A servo motor's encoder needs a lid that keeps out water jets and carries the signal cable's outlet. Taking stations rearwards from the joint, the aluminium housing offers a 74 mm spigot, 4 mm long with an O-ring, and M3 threads at ±22.5 mm across and ±36.5 mm in height; inside stands a 54 mm circuit board up to 16.1 mm, with loose leads above it to about 20.1 mm. The outlet, 30.6 mm high, sits on a flat 40 mm to one side of the axis from 0.5 to 20.9 mm; its M2 screws enter at heights of -13 and 13 mm at station 17.1, 11 mm at 7, and -17.8 mm at 5, through a foot 5.4 mm wide, and its leads pass a 9 mm bushed hole at height -3 mm, station 14.5. The housing reaches 115 °C; yearly need is 20,000.

A380 grows with the aluminium spigot as it heats, so the O-ring's squeeze hardly changes. Die casting also gives dome, ears and outlet boss in one shot.

The cover is a round cup, 79.6 mm across and 23 mm deep. A 2 mm back leaves 21 mm inside for the board and its leads. The rim is turned to 74 mm, 4.5 mm deep, so the joint face closes before the spigot can touch bottom.

Ears 4 mm thick carry the four screws outside the seal. On the cable side a boss 31 mm wide blends into the dome and is milled flat at 40 mm. A small pad below it takes the lowest outlet screw, which lies beyond the boss. Behind the screw at 11 mm only about 0.3 mm of wall would remain, so a rib inside keeps its hole blind.

The part in FreeCAD (millimetres):

```python
"""Encoder cover. z = 0 is the joint and z points rearwards; y is height, and the cable side is at -x.
Stations in the constants count from the motor's mounting face, 142 mm ahead of the joint."""

import math
import FreeCAD as App
import Part
from FreeCAD import Vector

SIZE = 80
COVER_AT = 142
BACK_AT = 165
COVER_L = BACK_AT - COVER_AT
STOCK = 0.5  # cast on where a face is machined
LEAD = 0.5  # lead-in chamfers
EAR_X, EAR_Y, EAR_T = 22.5, 36.5, 4
TAP_DRILL = {2: 1.6, 3: 2.5, 4: 3.3, 6: 5}
M3_HOLE = 3.4
REGISTER_D = 74
SPIGOT_L = 4
WINDOW_D = 9
OUTLET_SCREW_L = 8
RUN_OUT = 0.65
PAD_D = 5.2
PAD_DEPTH = 6
SOCKET_Y = -3
COVER_D, COVER_R, COVER_DRAFT, BOSS_X, BOSS_W, BOSS_R, BOSS_BLEND = 79.6, 13.5, 1, 40, 31, 4, 1.5
COVER_WALL, COVER_ROOM_D, COVER_WINDOW_AT = 2, 73, 156.5
GASKET_GAP = 0.8
SIGNAL = dict(y=0, at=142.5, tab=2.6,
              screws=[(-13, -16.6), (13, -16.6), (11, -6.5), (-17.8, -4.5)])  # the outlet; of a screw's (x, y), x is its height and y points to the joint
WELL_FLOOR = 3.6
FOOT_W = 5.4
X_AXIS, Z_AXIS = Vector(1, 0, 0), Vector(0, 0, 1)


def corners(x, y):
    return [(x, y), (-x, y), (-x, -y), (x, -y)]


def slope(angle):
    return math.tan(math.radians(angle))


EARS = corners(EAR_X, EAR_Y)


def half_section(points, radii=()):
    """A closed outline of (radius, z) points to revolve; radii: (point number, fillet radius)."""
    radii = dict(radii)
    points = [Vector(x, 0, z) for x, z in points]
    stops = []
    for k, p in enumerate(points):
        if k not in radii:
            stops.append([p])
            continue
        r = radii[k]
        a = (points[k - 1] - p).normalize()
        b = (points[(k + 1) % len(points)] - p).normalize()
        half = a.getAngle(b) / 2
        reach = r / math.tan(half)
        middle = p + (a + b).normalize() * (r / math.sin(half) - r)
        stops.append([p + a * reach, middle, p + b * reach])
    edges = []
    for k, stop in enumerate(stops):
        if len(stop) == 3:
            edges.append(Part.Arc(*stop).toShape())
        edges.append(Part.LineSegment(stop[-1], stops[(k + 1) % len(stops)][0]).toShape())
    return Part.Face(Part.Wire(edges))


def turned(points, radii=()):
    """A half section revolved about z."""
    return half_section(points, radii).revolve(Vector(0, 0, 0), Z_AXIS, 360)


def blind_hole(d, depth, full):
    """A drilled hole from z = 0 along z, tapped full deep; d is the thread."""
    r = TAP_DRILL[d] / 2
    return turned([(0, 0), (d / 2, 0), (d / 2, full), (r, full), (r, depth), (0, depth + r * slope(20))])


def drafted_block(x0, x1, y0, y1, z, height, angle):
    """A rectangle drawn out along z, narrowing by the draft angle."""
    d = height * slope(angle)
    block = Part.makeWedge(x0, 0, -y1, -y1 + d, x0 + d, x1, height, -y0, -y0 - d, x1 - d)
    block.rotate(Vector(0, 0, 0), X_AXIS, 90)
    block.translate(Vector(0, 0, z))
    return block


def ear_outline(z, inset):
    """The rim and its four ears at height z, drawn in by inset."""
    w, h = EAR_X + 3 - inset, EAR_Y + 3 - inset
    rim, corner, blend = COVER_D / 2 - 0.4 - inset, 3 - inset, 5 + inset
    cx = w + blend
    cy = math.sqrt((rim + blend) ** 2 - cx ** 2)
    a = math.atan2(cy, cx)
    quarter = [
        (rim * math.cos(a), rim * math.sin(a)),
        (cx - blend * math.cos(a / 2), cy - blend * math.sin(a / 2)),
        (w, cy),
        (w, EAR_Y),
        (EAR_X + corner * math.sqrt(0.5), EAR_Y + corner * math.sqrt(0.5)),
        (EAR_X, h),
    ]
    edges = []
    for sx, sy, step in [(1, 1, 1), (-1, 1, -1), (-1, -1, 1), (1, -1, -1)]:
        p = [Vector(sx * x, sy * y, z) for x, y in quarter[::step]]
        edges += [Part.Arc(p[0], p[1], p[2]), Part.LineSegment(p[2], p[3]), Part.Arc(p[3], p[4], p[5])]
        end = p[5]
        if step == 1:
            edges.append(Part.LineSegment(end, Vector(-end.x, end.y, z)))
        else:
            edges.append(Part.Arc(end, Vector(sx * rim, 0, z), Vector(end.x, -end.y, z)))
    return Part.Wire([e.toShape() for e in edges])


def core_pin(d, depth):
    """A round-ended, tapered pin from z = 0, along z or against it."""
    tip = d / 2 - abs(depth) * slope(1)
    return turned([(0, 0), (d / 2, 0), (tip, depth), (0, depth)], [(2, 0.6)])


def head_height(o, k):
    """From an outlet's seat to the head of one of its screws."""
    return GASKET_GAP + (WELL_FLOOR if o is SIGNAL and k == 2 else o["tab"])


def outlet_screws(o, origin):
    """The y, z and tapped depth of an outlet's screw holes, in a housing whose own origin is at that station."""
    return [(o["y"] + x, o["at"] - y - origin, OUTLET_SCREW_L - head_height(o, k) + RUN_OUT) for k, (x, y) in enumerate(o["screws"])]


def screw_pad(seat, y, root, end):
    """A round rib on the wall behind a screw hole, from a floor to its free end."""
    pad = core_pin(PAD_D, end - root)
    pad.rotate(Vector(0, 0, 0), Z_AXIS, 180)  # seam inside the wall
    pad.translate(Vector(PAD_DEPTH - seat - PAD_D / 2, y, root))
    return pad


def cover_room():
    face, floor, mouth = -STOCK, COVER_L - COVER_WALL, COVER_ROOM_D / 2
    top = mouth - (floor - face) * slope(2)
    room = turned([(0, face), (mouth, face), (top, floor), (0, floor)], [(2, 1.5)])

    # the wide inner radius, as a ring of metal left in the corner of the room
    r = COVER_R - 3
    x = top - r / slope(46)

    def on_arc(angle):
        t = math.radians(angle)
        return Vector(-x - r * math.cos(t), 0, floor - r + r * math.sin(t))

    start, end = on_arc(2), Vector(-x, 0, floor)
    arc = Part.Arc(start, on_arc(46), end).toShape()
    outside = Part.makePolygon([end, Vector(-x, 0, floor + 1), Vector(-SIZE / 2, 0, floor + 1),
                                Vector(-SIZE / 2, 0, start.z), start])
    ring = Part.Face(Part.Wire([arc] + outside.Edges)).revolve(Vector(0, 0, 0), Z_AXIS, 360)

    # the room reaches into the cable boss
    w = (BOSS_W - 11) / 2
    ring = ring.cut(drafted_block(-SIZE, 0, -w, w, face, COVER_L, 2))
    return room.cut(ring)


def cover_casting():
    face, rim = -STOCK, COVER_D / 2
    crown = COVER_L + 0.15
    dome = turned([(0, face), (rim, face), (rim - (crown - face) * slope(COVER_DRAFT), crown), (0, crown)], [(2, COVER_R)])

    front, w = -BOSS_X - STOCK - 0.2, BOSS_W / 2 + 0.2
    boss = drafted_block(front, 0, -w, w, face, COVER_L + 0.02 - face, COVER_DRAFT)
    boss = boss.makeFillet(BOSS_R, [e for e in boss.Edges if e.BoundBox.ZMin > COVER_L - 1 and e.BoundBox.XLength > BOSS_X / 2])

    casting = dome.fuse(boss).removeSplitter()
    casting = casting.makeFillet(BOSS_BLEND, [e for e in casting.Edges
                                              if not isinstance(e.Curve, (Part.Line, Part.Circle)) and e.CenterOfMass.x > 1 - BOSS_X])
    # the flat back meets the dome in a faint crease
    casting = casting.cut(Part.makeBox(2 * SIZE, 2 * SIZE, 10, Vector(-SIZE, -SIZE, COVER_L)))

    ears = Part.makeLoft([ear_outline(face, 0), ear_outline(EAR_T, (EAR_T - face) * slope(COVER_DRAFT))], True, True)

    # a pad under the boss for the outlet's foot
    y, z, _ = outlet_screws(SIGNAL, COVER_AT)[3]
    low = y - FOOT_W / 2 - 0.2
    foot = drafted_block(front, front + 2 * FOOT_W, low, low + 2 * FOOT_W, face, z + FOOT_W / 2 - face, COVER_DRAFT)

    casting = casting.fuse(ears).fuse(foot).removeSplitter()
    casting = casting.cut(cover_room())
    y, _, _ = outlet_screws(SIGNAL, COVER_AT)[2]
    pad = screw_pad(BOSS_X - STOCK, y, COVER_L - COVER_WALL, SPIGOT_L + 2 * LEAD)
    return casting.fuse(pad).removeSplitter()


def cover_mouth():
    r = REGISTER_D / 2
    return [(r + 0.3, 0), (r, 0.6), (r, SPIGOT_L + LEAD)]


cover = cover_casting()
cover = cover.cut(turned([(0, -1), (SIZE, -1), (SIZE, 0), *cover_mouth(), (0, SPIGOT_L + LEAD)]))
for x, y in EARS:
    cover = cover.cut(Part.makeCylinder(M3_HOLE / 2, EAR_T, Vector(x, y, 0)))
cover = cover.cut(Part.makeBox(1, SIZE, SIZE, Vector(-BOSS_X - 1, -SIZE / 2, -SIZE / 2)))
cover = cover.cut(Part.makeCylinder(WINDOW_D / 2, 10, Vector(-BOSS_X, SOCKET_Y, COVER_WINDOW_AT - COVER_AT), X_AXIS))
for y, z, depth in outlet_screws(SIGNAL, COVER_AT):
    hole = blind_hole(2, depth + RUN_OUT, depth)
    hole.Placement = App.Placement(Vector(-BOSS_X, y, z), App.Rotation(Z_AXIS, X_AXIS))
    cover = cover.cut(hole)

result = cover.removeSplitter()
Part.show(result)
```
